A robot's open sheet head stands on a tilting ring and must be held clear of the neck's end. From the tilt axis, the ring's top is 6 mm up and the neck's rounded end reaches 8 mm up; leave at least 5 mm above that. Four M3 x 20 screws pass down through the head's 1 mm flange into the ring, whose bars are 7 mm wide and threaded through their 12 mm height. At least 8 mm of thread should hold, and no screw may come out below. The head weighs under 0.3 kg. Four supports are needed a year, one at each screw.

The two limits settle the length. Clearance over the neck asks for at least 7 mm. A 20 mm screw, less the 1 mm flange and 8 mm of thread, allows at most 11 mm. I choose 10 mm: the head's flange lies 16 mm above the axis, 8 mm clear of the neck, and 9 mm of thread holds in the 12 mm ring.

A plain sleeve is enough, as the screw both centres and clamps it. Drawn 6061-T6 tube of 6 x 1 mm stands wholly on the 7 mm bar, and its 4 mm bore slips over the M3 screw. It only has to be sawn to length. Equal lengths matter more than the diameter, since all four carry the same flange.

The model, in OpenSCAD:

```openscad
// Head spacer. It stands on z = 0, which is the ring's top, 6 mm above the tilt axis.

$fn = 96;

TUBE_WALL = 1;
SPACER_D = 6;
HEAD_SPACER = 10;

eps = 0.01;

// A drawn tube on z = 0.
module tube(d, length) {
    difference() {
        cylinder(d = d, h = length);
        translate([0, 0, -eps])
            cylinder(d = d - 2 * TUBE_WALL, h = length + 2 * eps);
    }
}

tube(SPACER_D, HEAD_SPACER);
```
